Six cables and hoses pass up through the hollow first joint of a robot arm, and something must keep them off its metal edges. The datum is the face where the reducer sits on the fixed base. Below it the base has a 56 mm hole, 25 mm deep, with a recess at the top 62 mm across and 2.2 mm deep. Above it the reducer has a 56 mm bore, 73 mm long, whose upper part turns 165 degrees each way. A rubber cable grip starts 74 mm above the datum. The bundle fills a circle of 49.2 mm and twists as the arm turns. The guard must stay put without being reached after assembly. One goes into each of 60 arms a year.

Between a 49.2 mm bundle and a 56 mm bore there is room for little more than a thin sleeve. Mine has a 50 mm bore and is 55.2 mm outside: a 2.6 mm wall, with 0.4 mm all round to the part of the reducer that turns. It is sintered upright in PA12, which needs no mould for 60 pieces. It comes out of the powder grainy, so the bore and both mouths must be tumbled or vapour-smoothed, or they would chafe the cables.

A rim 61.4 mm across and 2 mm thick lies in the base's recess. The reducer covers it, so the liner is held without a screw. It lies loose, with 0.3 mm round it and 0.2 mm over it, so the sleeve's top can move about 0.5 mm sideways and brush the turning bore. Nylon on steel stands that.

The sleeve reaches about 6 mm below the base's hole, so the cables never meet that edge, and ends about 3 mm under the rubber grip. Both mouths are rounded by 1.5 mm, because the twisting bundle bears on them.

The part in CadQuery (millimetres):

```python
"""Trunk liner. Keeps the twisting trunk off the reducer's bore; its rim lies between base and reducer.
z = 0 is the rim's top, 0.2 below the face where the reducer sits on the base; z points up."""

import cadquery as cq

LINER, LINER_RIM = (50, 55.2, 31, 71), (61.4, 2)  # in the hollow reducer: bore, outside, length below and above its rim's top

bore, outside, below, above = LINER
rim = cq.Workplane("XY").circle(LINER_RIM[0] / 2).circle(outside / 2).extrude(-LINER_RIM[1])
liner = (
    cq.Workplane("XY", origin=(0, 0, -below))
    .circle(outside / 2)
    .circle(bore / 2)
    .extrude(below + above)
    .edges(cq.selectors.RadiusNthSelector(0))
    .fillet(1.5)
    .union(rim)
)

result = liner
```
